- Turns a vacuum lifter's beam through 90° when a cylinder pushes on it. Each lifter has two, so 600 a year.
- Datum: beam axis; y back, z up, pads flat.
- Beam: 50 square tube, painted. It already sits in closed collars on both sides, so nothing can be slipped over its ends.
- Cylinder fork: pin of 20 at y = -103, z = 98; gap 20.2 wide, closed 40 beyond the pin. The fork turns about 90° relative to the crank.
- A crossbar fills y -10 to 10, z 63 to 103.
- Bolt heads on the pad below reach up to z = -49.6.
- Force at the pin: 3.0 kN at 6 bar. At proof 3.8 kN, with the beam upright, when it acts square to the line from the pin down to z = 0.
- Water and stone slurry.

The beam's ends are out of reach, so the crank has an open jaw that goes on from the front. Two blind M8 threads, 14 deep, take a cap that closes it.

The jaw is 50.6 high for the painted tube and grips its square form, so torque does not rest on friction alone. Its face stops 0.5 mm short of the beam's middle, which leaves the clamp a gap to close.

From the jaw the plate runs forward under the crossbar and then up to the pin, 142 mm from the axis. The arm is 44 wide, which leaves 12 mm of steel round the pin hole and lets the arm swing inside the fork, closed 40 from the pin. At proof it sees 3.8 kN x 40 mm = 153 Nm above its inner radius: 26 N/mm².

The material is 18 mm S355 plate, laser cut and powder coated. In the 20.2 gap that leaves 2.2 for plate tolerance and paint. The pin hole is reamed.

The model, in build123d:

```python
"""Crank."""

from functools import cache
from build123d import *

RIGHT = (1, 0, 0)
BACK = (0, 1, 0)
FRONT = (0, -1, 0)
UP = (0, 0, 1)
ORIGIN = (0, 0, 0)
SIDES = (-1, 1)
CUT = Mode.SUBTRACT
M8 = (8, 1.25)
POINT = 0.3
TAP_LEAD = 2
BEAM = 50
CLAMP_GAP = 0.5
BEAM_SEAT = BEAM + 0.6
CRANK_Y, CRANK_Z, CRANK_T, CRANK_BOSS_R = -103, 98, 18, 22  # pin from the beam's axis; the thickest coated plate still enters the fork
CRANK_JAW = 43
CRANK_SCREW_Z = 33
CRANK_THREAD = 14
PIN_D = 20


def seat(at, way, across=None):
    """A place whose z points along way."""
    return Plane(at, x_dir=across or (BACK if way[0] else RIGHT), z_dir=way).location


def outline(*points):
    """A face from corners (u, v) or (u, v, radius)."""
    with BuildSketch(mode=Mode.PRIVATE) as face:
        Polygon(*[p[:2] for p in points], align=None)
        for u, v, *radius in points:
            if radius:
                fillet(face.vertices().sort_by_distance((u, v, 0))[0], radius[0])
    return face.sketch


def prism(face, start, end, plane=Plane.XY, mode=Mode.ADD):
    extrude(plane.offset(start) * face, end - start, dir=plane.z_dir, mode=mode)


def boss(at, way, diameter, length, mode=Mode.ADD):
    with Locations(seat(at, way)):
        Cylinder(diameter / 2, length, align=(Align.CENTER, Align.CENTER, Align.MIN), mode=mode)


def drill(at, way, diameter, depth):
    boss(at, way, diameter, depth, CUT)


def turned(*profile, at=ORIGIN, way=UP, mode=Mode.ADD):
    """Revolves (diameter, height) or (diameter, height, fillet) about way."""
    face = outline(*[(p[0] / 2, *p[1:]) for p in profile])
    revolve(seat(at, way) * (Plane.XZ * face), Axis(at, way), mode=mode)


def drilled(at, way, diameter, depth):
    """A blind hole that ends in the drill's point."""
    turned((0, 0), (diameter, 0), (diameter, depth), (0, depth + POINT * diameter), at=at, way=way, mode=CUT)


def core_of(thread):
    return round(thread[0] - thread[1], 1)


def blind_thread(at, way, thread, length):
    drilled(at, way, core_of(thread), length + TAP_LEAD * thread[1])
    drill(at, way, thread[0], length)


ALONG_X = Plane.YZ


@cache
def make_crank():
    """Reaches forward under the crossbar, then up to the fork; its cap clamps it on the beam."""
    nose, throat, half, jaw = CRANK_Y - CRANK_BOSS_R, CRANK_Y + CRANK_BOSS_R, BEAM / 2, BEAM_SEAT / 2
    with BuildPart() as part:
        prism(outline((-CLAMP_GAP, -CRANK_JAW), (-CLAMP_GAP, -jaw), (-half, -jaw, 5), (-half, jaw, 5), (-CLAMP_GAP, jaw), (-CLAMP_GAP, CRANK_JAW),
                      (throat, CRANK_JAW - 15, 25), (throat, CRANK_Z), (nose, CRANK_Z), (nose, -CRANK_JAW, 55)), -CRANK_T / 2, CRANK_T / 2, ALONG_X)
        boss((-CRANK_T / 2, CRANK_Y, CRANK_Z), RIGHT, 2 * CRANK_BOSS_R, CRANK_T)
        drill((-CRANK_T / 2, CRANK_Y, CRANK_Z), RIGHT, PIN_D, CRANK_T)
        for s in SIDES:
            blind_thread((0, -CLAMP_GAP, s * CRANK_SCREW_Z), FRONT, M8, CRANK_THREAD)
    return part.part


result = make_crank()
```
